800,000 a year of this gear are needed to turn the rotors of a toy quadcopter, at up to 8,800 rpm. It is driven at right angles by an acetal pinion with 11 teeth of module 0.3, 20 degrees, profile shift +0.2, and the ratio is to be about 4.1. Heights are from the arm's underside: the pinion's axis is at z 5.2, and its teeth span 5.3 to 8.3 mm from the rotor axis. The gear is pressed on a steel shaft with a seat of 1.6 mm from z 4.0 to 8.0, knurled up to 1.7 mm. Lift of 0.45 N pulls it against a bush face at z 8.4; a lower bush ends at z 3.2. The housing is 16.3 mm across inside at the gear's height. Torque is 3.8 mNm, with peaks of 8 mNm.

With 45 teeth the ratio is 45 / 11 = 4.09 and the pitch radius 6.75 mm. The peak of 8 mNm then puts 1.2 N on the teeth, which moulded nylon can carry. PA6 also runs well against the acetal pinion.

This is a face gear: the teeth point down at the pinion, from radius 6.6 to 7.6 mm. Their flanks lean more towards the outside, as the crossed axes require, so the tips grow narrow there; that limits the useful width to 1 mm. The disc is 1 mm thick and 15.4 mm across, which leaves about 0.45 mm to the housing.

Lift decides the running height, so the hub's top is the reference. It ends at z 8.4, on the bush, and the teeth are placed for full mesh in that position. The hub's foot at z 3.6 stays 0.4 mm clear of the lower bush. The long hub also covers the whole knurl, and its 1.58 mm bore grips it.

CAD program (CadQuery, mm):

```python
"""Crown gear. A face gear: its teeth point down, and their flanks lean more the further out they lie."""

import math
import cadquery as cq

DRAFT = 1.0                      # degrees, on the hub's outside; bore, rim and tooth ends are straight
LEAN = math.tan(math.radians(DRAFT))
PLAY = 0.1                       # by which the disc's rim stands out past the teeth
LEAD_IN = 0.3
MOTOR_Z = 5.2
MODULE = 0.3
PINION_TEETH = 11
CROWN_TEETH = 45
PRESSURE_ANGLE = 20
PINION_SHIFT = 0.2
CROWN_RADII, CROWN_DISC, CROWN_HUB_D, CROWN_HUB_Z = (6.6, 7.6), 1.0, 3.4, (3.6, 8.4)
GEAR_SEAT_D = 1.6
KNURL_TIGHT = 0.02

CROWN_PITCH_Z = MOTOR_Z + MODULE * (PINION_TEETH / 2 + PINION_SHIFT)
CROWN_ROOT_Z = CROWN_PITCH_Z + 1.15 * MODULE

pitch, tip_z = MODULE * CROWN_TEETH / 2, CROWN_PITCH_Z - 0.85 * MODULE


def section(r):
    slope = math.tan(math.acos(pitch * math.cos(math.radians(PRESSURE_ANGLE)) / r))
    tip = 0.15 - 0.07 * (r - CROWN_RADII[0])
    root = min(tip + slope * (CROWN_ROOT_Z - tip_z), math.pi * r / CROWN_TEETH - 0.11)
    corners = [(-tip, tip_z), (tip, tip_z), (root, CROWN_ROOT_Z), (-root, CROWN_ROOT_Z)]
    return cq.Wire.makePolygon([cq.Vector(r, y, z) for y, z in corners], close=True)


tooth = cq.Solid.makeLoft([section(r) for r in CROWN_RADII], True)
teeth = cq.Workplane("XY").polarArray(0, 0, 360, CROWN_TEETH).eachpoint(lambda loc: tooth.moved(loc))

# the hub tapers both ways from the middle of the disc
low, high = CROWN_HUB_Z
middle = CROWN_ROOT_Z + CROWN_DISC / 2
hub_r = CROWN_HUB_D / 2
hub = (
    cq.Workplane("XZ")
    .polyline([
        (0, low),
        (hub_r, low),
        (hub_r + LEAN * (middle - low), middle),
        (hub_r + LEAN * (high - middle), middle),
        (hub_r, high),
        (0, high),
    ])
    .close()
    .revolve(360, (0, 0, 0), (0, 1, 0))
)

seat_d = GEAR_SEAT_D - KNURL_TIGHT
result = (
    cq.Workplane("XY", origin=(0, 0, CROWN_ROOT_Z))
    .circle(CROWN_RADII[1] + PLAY)
    .extrude(CROWN_DISC)
    .union(hub)
    .union(teeth)
    .faces("<Z")
    .workplane(origin=(0, 0, low))
    .cskHole(seat_d, seat_d + 2 * LEAD_IN, 90)
)
```
